On the steel carrier of a wet-pickup squeegee, dirty water and air leave upward through a 34 mm hole in a 4 mm plate. A bought swivel elbow for the suction hose has a rubber cuff that grips 20 mm of a 40 mm pipe and laps over that pipe's end face; the elbow turns in the cuff. What is needed is the connection between plate and cuff, 300 times a year. The stretched hose pulls sideways with about 50 N, 27 mm above the pipe's end, and the water carries grit and detergent.

The cuff fixes the outside at 40 mm; the rest is a short piece of pipe. Steel tube sawn to length can be welded straight to the steel carrier and powder coated with it, with no flange, screws or seal.

The length is 26 mm: 20 mm for the cuff, and 6 mm below it for the weld bead, so that the rubber doesn't ride up on the weld.

With a wall of 1.5 mm the bore is 37 mm, wider than the 34 mm hole under it, so dirt that passes the plate doesn't catch on an edge in the pipe. Strength is no issue: 50 N × 53 mm = 2.7 N·m over a section modulus of 1,683 mm³ gives about 1.6 MPa. The wall is there for welding.

The model, in CadQuery:

```python
"""Hose stub."""

import cadquery as cq

STUB_D = 40
STUB_H = 26
STUB_WALL = 1.5

result = (
    cq.Workplane("XY")
    .circle(STUB_D / 2)
    .circle(STUB_D / 2 - STUB_WALL)
    .extrude(STUB_H)
)
```
